On the nose of a camera drone, an open-topped electronics housing, 260 × 56 mm outside, needs a lid that also carries a battery. From the centre of the housing's top face, four 8 mm posts for 2.9 mm tapping screws stand at (±105, ±23). The battery is 196 × 52 × 28 mm, weighs 450 g and lies centrally on a 1.5 mm foam pad. A 20 mm strap round housing and battery holds it down, but it must not creep along or across in flight or in a 3 g landing, which is 13 N. Its leads leave over the left end. Dry weather; 150 a year.

The strap already holds the battery down, so the lid only has to stop it sliding. I make it a shallow tray: a 2 mm floor with a 5 mm rim round it, 260 × 56 mm like the housing. The rim is 1.6 mm thick and leaves 0.4 mm on each side of the battery.

Lengthwise the battery is much shorter than the lid. Two cross fences close the gap, with 0.8 mm of play at each end. Above the foam they still catch 3.5 mm of the battery, which is enough for 13 N, and the leads pass over the top.

The screws sit outside the fences, so their heads don't press into the battery. At 150 a year I print it in PA12 powder, which gives thin walls and fences in one piece without a mould.

The model, in FreeCAD:

```python
"""Housing lid. A shallow tray: the avionics pack lies between its rim and two fences."""

import FreeCAD as App
import Part
from FreeCAD import Vector

PLATE = 2
M3_CLEAR = 3.4
SHELL = 1.6
HOUSING_SIZE = (260, 56, 22)
LID_RIM = 5
HOUSING_POSTS = [(x, y) for x in (-105, 105) for y in (-23, 23)]
AUX_SIZE = (196, 52, 28)


def panel(w, h, radius, height, at=(0, 0), z=0):
    x, y = at
    box = Part.makeBox(w, h, height, Vector(x - w / 2, y - h / 2, z))
    if not radius:
        return box
    uprights = [e for e in box.Edges if e.BoundBox.ZLength > height / 2]
    return box.makeFillet(radius, uprights)


w, d, _ = HOUSING_SIZE
tray = panel(w, d, 3, PLATE + LID_RIM)
tray = tray.cut(panel(w - 2 * SHELL, d - 2 * SHELL, 3 - SHELL, LID_RIM, z=PLATE))

fences = [
    panel(SHELL, d - SHELL, 0, PLATE + LID_RIM, (s * (AUX_SIZE[0] / 2 + SHELL), 0))
    for s in (-1, 1)
]
lid = tray.multiFuse(fences).removeSplitter()

holes = [Part.makeCylinder(M3_CLEAR / 2, PLATE, Vector(x, y, 0)) for x, y in HOUSING_POSTS]
result = lid.cut(holes)
Part.show(result)
```
